Bearing pad between two square aluminium tubes of a telescopic boom.

- Inner tube 30 mm outside, with a 3 mm wall; outer tube 35 mm inside, with a 5 mm wall. The gap is 2.5 mm on each side.
- One pad type serves both tubes, four on each, each facing the other tube's bare wall.
- Every position has two 8 mm holes through the wall, 18 mm apart along the boom.
- Packing plates 0.2 to 1 mm thick go under the pad to take up the tubes' tolerance, leaving 0.1 mm free.
- Worst load on one pad 1,350 N, with 15.9 kg held straight out at full stroke. Stroke 300 mm at 15 mm/s.
- No lubrication; some dust gets in.
- It must stay in place while the tubes are put together.
- 1,200 a year.

Acetal slides dry on aluminium and machines cleanly. A face of 32 x 22 mm brings 1,350 N down to 1.9 MPa, which wears slowly at 15 mm/s.

The pad is 1.8 mm thick. With a middling 0.6 mm packing plate and 0.1 mm of play it fills the 2.5 mm gap, and leaves room to pack up or down.

Two studs on the back hold it and carry the drag. They are 8.06 mm across for a light press in the 8 mm holes, with a 0.5 mm lead-in, so the pad stays put without glue or screws that could touch the other tube. They are 3.2 mm long: with the thinnest packing they end flush with the far side of the 3 mm wall, and with the thickest they still enter it by 2.2 mm, of which 1.7 mm grips behind the lead-in.

The corners are rounded by 3 mm. Pads are milled from plate, studs first, and need no mould.

The part in OpenSCAD (millimetres):

```openscad
// Slide pad.

$fn = 96;

lead_in = 0.5;  // chamfer on seats, spigots and shaft ends
pad = [32, 22, 1.8];
pad_corner = 3;
pad_stud = [8, 3.2];
pad_stud_x = 9;
eps = 0.01;

d = pad_stud[0] + 0.06;
long = pad_stud[1];

module plate() {
    linear_extrude(pad[2])
        offset(r = pad_corner)
            square([pad[0] - 2 * pad_corner, pad[1] - 2 * pad_corner], center = true);
}

module stud() {
    rotate_extrude()
        polygon([
            [0, -long],
            [d / 2 - lead_in, -long],
            [d / 2, -long + lead_in],
            [d / 2, eps],
            [0, eps]
        ]);
}

union() {
    plate();
    for (x = [-pad_stud_x, pad_stud_x])
        translate([x, 0, 0]) stud();
}
```
